Two water tanks in the station have the same push-on lid, and each lid needs a seal: 600,000 a year.

Take the tank's rim as z 0. The opening is a rounded rectangle, 140.8 × 192.8 mm with 50.4 mm corners, and narrows by 0.6° downward. The lid rests on the rim. Its skirt goes 9 mm down into the tank and is 136.8 × 188.8 mm outside, with 48.4 mm corners. Small beads stick out 0.8 mm from the skirt, their tops at z −6.1, except along the middle 60 mm of the two short sides.

One tank is kept under a vacuum of about 5.4 kPa while it draws up waste water. The user takes the lid off every week or so, with wet hands, and rinses it. Detergent, hair and slime are normal. The seal should stay on the lid.

The lid comes off weekly, so the seal must close with little force and not roll off. A lip does the first, a stretched band the second.

The band is 1.2 mm thick and 5 mm high, so it fits between the lid and the beads with 1 mm to spare. Inside it measures 131.6 × 183.6 mm, 5.2 less than the skirt. Silicone mouldings of this size vary by about 0.5% either way, so with only 0.6 mm less, a stretch of 0.3%, some bands would hang loose and could slip over the beads. Stretched by 3%, it grips the skirt, and the beads below keep it from sliding off when the lid is pulled.

At the lower edge a lip, 0.5 mm thick, sticks out 1.6 mm from the band. With the band on the skirt, it reaches 0.8 mm past the opening on every side. It bends against the tank's wall and follows its draft and small errors, where a solid ring would need hard catches. Only 0.8 mm is left between band and wall, so a lip 1 mm thick couldn't fold there, and would jam much like a solid ring. At 0.5 mm it fits the gap when folded, and bends with about an eighth of the force. It has to hold 5.4 kPa, which is still to be tested.

Silicone stands detergent and keeps its shape when left bent for months. The simple section is compression moulded.

The part in CadQuery (millimetres):

```python
"""Tank seal. A band round the lid's skirt, with a lip that bends against the tank.
z = 0 is the seal's lower edge, 6 mm below the tank's rim."""

import cadquery as cq

TANK_SIZE = (146, 198)
TANK_WALL = 2.6


def tank_plan(inset, height):
    return (
        cq.Workplane("XY")
        .rect(TANK_SIZE[0] - 2 * inset, TANK_SIZE[1] - 2 * inset)
        .extrude(height)
        .edges("|Z")
        .fillet(53 - inset)
    )


# drawn as moulded; the skirt stretches it by 3%
band = tank_plan(TANK_WALL + 3.4, 5).cut(tank_plan(TANK_WALL + 4.6, 5))
lip = tank_plan(TANK_WALL + 1.8, 0.5).cut(tank_plan(TANK_WALL + 4.3, 0.5))  # thin enough to fold between band and wall

result = band.union(lip)
```
